- Turns the beater of a soft serve freezing cylinder, and is pulled out forward with it for washing.
- Datum: the rear face of the plate on the beater's bar; distances run rearward.
- Front: a 16 mm round bar reaches to 8 mm and is welded in last, to a gauge, so it needs 1 mm to spare. A plate welded on the bar, a hexagon 64 mm across flats, has its rear face at 0 mm.
- Seal: a bell seal for a 20 mm shaft, 36 mm across. It is squeezed between the shaft and a fixed face at 25 mm, and is 11 mm long when fitted.
- Behind that face the shaft passes a 22 mm bore.
- Coupling: mouth at 71 mm, bore 20.1 mm to 79 mm, then a slot 14.1 mm wide whose floor, at 101 mm, takes the thrust.
- Torque 32 N m, peak 65 N m, at 187 rpm.
- Wet with ice cream mix and cleaning agents.
- 300 a year.

Food, welding and washing call for 304 stainless. The piece is round but for its drive end, so it is turned from bar between collet and centre, and two flats are milled last.

A 24 mm collar, 13 mm long, puts its rear face exactly 11 mm from the fixed face and so sets the seal's squeeze. Its front has a socket, 8 mm deep, 1 mm deeper than the bar enters. The welder can use that 1 mm only because the collar's front stands 1 mm behind the plate on the bar; a collar 14 mm long would already touch it. No torch reaches the bar through this 1 mm gap, so the weld must join the collar's edge to the plate and close the gap all round, or mix lodges in it. The socket is bored to 16.1 mm, as at 16 mm the bar has no play to slide. With the bar 7 mm in, that play lets the shaft lean by 0.1 / 7 × 97 = 1.4 mm at its far end, so the gauge must also hold the two in line.

The 20 mm shank runs to 101 mm and seats on the slot's floor. The flats are 14 mm apart and 23 mm long, 0.1 mm under the slot, so the beater plugs in without tools. They make the weakest section. Taking only the 20 × 14 mm ellipse inside it, 16 × 65,000 / (π × 20 × 14²) = 84 MPa at peak torque. A 1 mm chamfer at the tip finds the coupling's bore. It stops short of the flats, so their ends have a 1 mm chamfer of their own; sharp ends have only 0.05 mm a side to find the slot.

CAD program (FreeCAD, mm):

```python
"""Drive shaft. Its collar backs the rear seal; two flats plug into the coupling."""

import FreeCAD as App
import Part
from FreeCAD import Vector

BARREL_END = 322
SEAL_W = 11
DRIVE_D, DRIVE_COLLAR, DRIVE_SOCKET, DRIVE_FLATS, DRIVE_Y = 20, 24, 9, 14, (297, 376, 398)
DRIVE_L, DRIVE_COLLAR_L, DRIVE_FLATS_L = DRIVE_Y[2] - DRIVE_Y[0], BARREL_END - DRIVE_Y[0] - SEAL_W, DRIVE_Y[2] - DRIVE_Y[1] + 1
SPINE_D = 16
WELD_GAP, SOCKET_PLAY = 1, 0.1  # the bar slides to a gauge; the plate on it is at z = 0, from which the lengths run

socket, collar, shank, flat = (SPINE_D + SOCKET_PLAY) / 2, DRIVE_COLLAR / 2, DRIVE_D / 2, DRIVE_FLATS / 2

p = Part.makeCylinder(collar, DRIVE_COLLAR_L - WELD_GAP, Vector(0, 0, WELD_GAP))
p = p.fuse([
    Part.makeCylinder(shank, DRIVE_L - 1 - DRIVE_COLLAR_L, Vector(0, 0, DRIVE_COLLAR_L)),
    Part.makeCone(shank, shank - 1, 1, Vector(0, 0, DRIVE_L - 1)),
]).removeSplitter()
p = p.cut(Part.makeCylinder(socket, DRIVE_SOCKET))
p = p.cut(Part.makeCone(socket, 0, 0.6 * socket, Vector(0, 0, DRIVE_SOCKET)))

for side in (-1, 1):
    x = min(side * flat, side * DRIVE_D)
    p = p.cut(Part.makeBox(DRIVE_D - flat, 2 * DRIVE_D, DRIVE_FLATS_L, Vector(x, -DRIVE_D, DRIVE_L - DRIVE_FLATS_L)))
    # A chamfer of 1 leads the flat into the coupling's slot
    corners = [(side * (flat + 1), DRIVE_L - 2), (side * (flat + 1), DRIVE_L + 1), (side * (flat - 2), DRIVE_L + 1)]
    points = [Vector(u, -DRIVE_D, v) for u, v in corners]
    wedge = Part.Face(Part.makePolygon(points + points[:1])).extrude(Vector(0, 2 * DRIVE_D, 0))
    p = p.cut(wedge)

result = p.removeSplitter()
Part.show(result)
```
